- Job: covers the shoulder motor of a welding robot against dust, spatter and hands. It carries no load.
- Datum: the centre of the drum's end face, heights outward; angles from the rear, turning upward.
- Drum: the rim is 209 mm across, with a lobe of 42 mm radius centred 11 mm to the rear and 77 mm below the axis. Three M4 threads lie at radius 97.5 mm, at 0°, 90° and 180°.
- Motor: a 130 mm square body up to height 78, then an encoder 70 mm across up to height 122. Its two plugs stand 50 mm above and below the axis, up to height 113.
- The cap comes off for service with one hand tool.
- 600 a year, all alike and black.

The motor sets the height. Its encoder ends at 122 mm; a cap 135 mm high with a 3 mm wall leaves 10 mm of air above it. The foot is 104.5 mm in radius, so the side runs on from the drum without a step, and the lobe follows the rim too.

It is moulded in ABS. The sides lean in by 1.5° and nothing is undercut, so the cap draws straight off its core. Above 113 mm the round wall slopes in to a smaller top, since only the narrow encoder is left there.

The screws need a way in from outside. Three flutes run down the wall to a 3 mm floor, where the M4 heads sit within the cap's outline. The wall follows each flute at an even thickness, and the corners that would notch it are rounded.

The part in CadQuery (millimetres):

```python
"""J2 motor cap."""

import math
import cadquery as cq

DRAFT = math.tan(math.radians(1.5))  # castings and mouldings
SKIN = 3  # wall of the moulded covers
CLEARANCE = {3: 3.4, 4: 4.5, 5: 5.5, 6: 6.6, 8: 9, 10: 11, 12: 13.5, 14: 15.5}


def polar(r, angle):
    return r * math.cos(math.radians(angle)), r * math.sin(math.radians(angle))


CAP_ANGLES = (0, 90, 180)
CAP_BULGE = (*polar(78, -82), 42)  # room for the motor's leads
CAP_R = 104.5
CAP_LENGTH = 135
CAP_NOSE = (24, 22)
CAP_BOLT_R = 97.5


def flute_outline(workplane, grow):
    """The outline of a cord laid round two circles on the x axis."""
    u1, r1 = CAP_BOLT_R, 5 + grow
    u2, r2 = CAP_R + 20, 6 + grow
    c = (r1 - r2) / (u2 - u1)
    s = math.sqrt(1 - c * c)
    return (
        workplane.moveTo(u1 + r1 * c, r1 * s)
        .threePointArc((u1 - r1, 0), (u1 + r1 * c, -r1 * s))
        .lineTo(u2 + r2 * c, -r2 * s)
        .threePointArc((u2 + r2, 0), (u2 + r2 * c, r2 * s))
        .close()
    )


def cap_flute(grow):
    """The flute over the screw at angle 0, widening upwards."""
    height = CAP_LENGTH + 10
    foot = flute_outline(cq.Workplane("XY", origin=(0, 0, SKIN - 2 * grow)), grow)
    return flute_outline(foot.workplane(offset=height), grow + 0.02 * height).loft(ruled=True)


def cut_flutes(body, flute):
    for a in CAP_ANGLES:
        body = body.cut(flute.rotate((0, 0, 0), (0, 0, 1), a))
    return body


def cap_body(wall):
    r, top, slant = CAP_R - wall, CAP_LENGTH - wall, 0.4 * wall
    shoulder = CAP_LENGTH - CAP_NOSE[1] - slant
    lean = r - shoulder * DRAFT
    profile = (
        cq.Sketch()
        .polygon([(0, -wall), (r, -wall), (lean, shoulder), (lean - CAP_NOSE[0] + slant, top), (0, top), (0, -wall)])
        .vertices(cq.selectors.BoxSelector((1, 1, -1), (r, top + 1, 1)))
        .fillet(8 - wall)
    )
    return cq.Workplane("XZ").placeSketch(profile).revolve(360, (0, 0, 0), (0, 1, 0))


def cap_bulge(wall):
    x, y, r = CAP_BULGE
    height = CAP_LENGTH - 4
    return (
        cq.Workplane(cq.Plane(origin=(x, y, -wall), xDir=(-x, -y, 0), normal=(0, 0, 1)))
        .circle(r - wall)
        .workplane(offset=height)
        .circle(r - wall - height * DRAFT)
        .loft(ruled=True)
        .faces(">Z")
        .edges()
        .fillet(12 - wall)
    )


def cap_skin():
    """The outside, with its inner corners rounded by half the wall."""
    body = cap_body(0).union(cap_bulge(0))
    body = body.faces("%TORUS").edges("not %CIRCLE").fillet(SKIN / 2)  # where the bulge meets the cap
    return cut_flutes(body, cap_flute(0).faces("<Z").edges().fillet(SKIN / 2))


def cap_room():
    """The room inside, with the corners along the flutes rounded."""
    body = cut_flutes(cap_body(SKIN), cap_flute(SKIN))
    body = body.faces("%TORUS").edges("not %CIRCLE").fillet(2)
    return body.union(cap_bulge(SKIN))


def cap_holes():
    return (
        cq.Workplane("XY")
        .pushPoints([polar(CAP_BOLT_R, a) for a in CAP_ANGLES])
        .circle(CLEARANCE[4] / 2)
        .extrude(SKIN)
    )


result = cap_skin().cut(cap_room()).cut(cap_holes())
```
